- Central lengthwise member of the welded chassis of a driverless pallet carrier. 60 a year.
- Datum: middle of the vehicle, on top of the base plate (z = 0), y lengthwise.
- It joins two end members, 80 high, whose inner faces stand at y = ±855.
- Cross ties 50 high meet both its sides at y = ±120. A diagonal tie 30 high meets the right side at y = -175, and another the left side at y = +175.
- A gearbox seat, 90 wide and 130 long, is welded over the middle with its underside at z = 80.
- Lifting jacks press on the ends outboard of the castors and bend the chassis by up to 1.4 kN m. Assume this member takes all of it.
- Tray supports begin 42 mm either side of the centre line.
- Used indoors.

The member has to bridge 1,710 mm between the end members and resist 1.4 kN m, inside a strip 84 mm wide. A box tube suits that: it is stiff in bending, has flat sides for the ties, and needs only two square saw cuts.

I take 50 x 80 x 3 in S355. The 80 mm height brings its top level with the end members and puts the gearbox seat at its height without packing. The section modulus is about 15.3 cm³, so the full moment gives 1,400/15.3, about 92 MPa. That leaves ample room for the welds at the ties.

The 50 mm width leaves 17 mm to the tray supports on each side, enough to weld along the base plate. There are no holes: everything that meets the tube is welded to it. It weighs about 10 kg.

CAD program (FreeCAD, mm):

```python
"""Spine, drawn along x about its own centre; in the vehicle it lies along y, with its centre at z = 40."""

import FreeCAD as App
import Part
from FreeCAD import Vector

END_MEMBER = (100, 80, 4)
SPINE = (50, 80, 3)
END_Y = 905
END_IN = END_Y - END_MEMBER[0] / 2
size = SPINE
length = 2 * END_IN

w, h, wall = size


def rounded_bar(width, height, radius):
    bar = Part.makeBox(length, width, height, Vector(-length / 2, -width / 2, -height / 2))
    long_edges = [e for e in bar.Edges if e.BoundBox.XLength > length / 2]
    return bar.makeFillet(radius, long_edges)


tube = rounded_bar(w, h, 2 * wall).cut(rounded_bar(w - 2 * wall, h - 2 * wall, wall))

result = tube
Part.show(result)
```
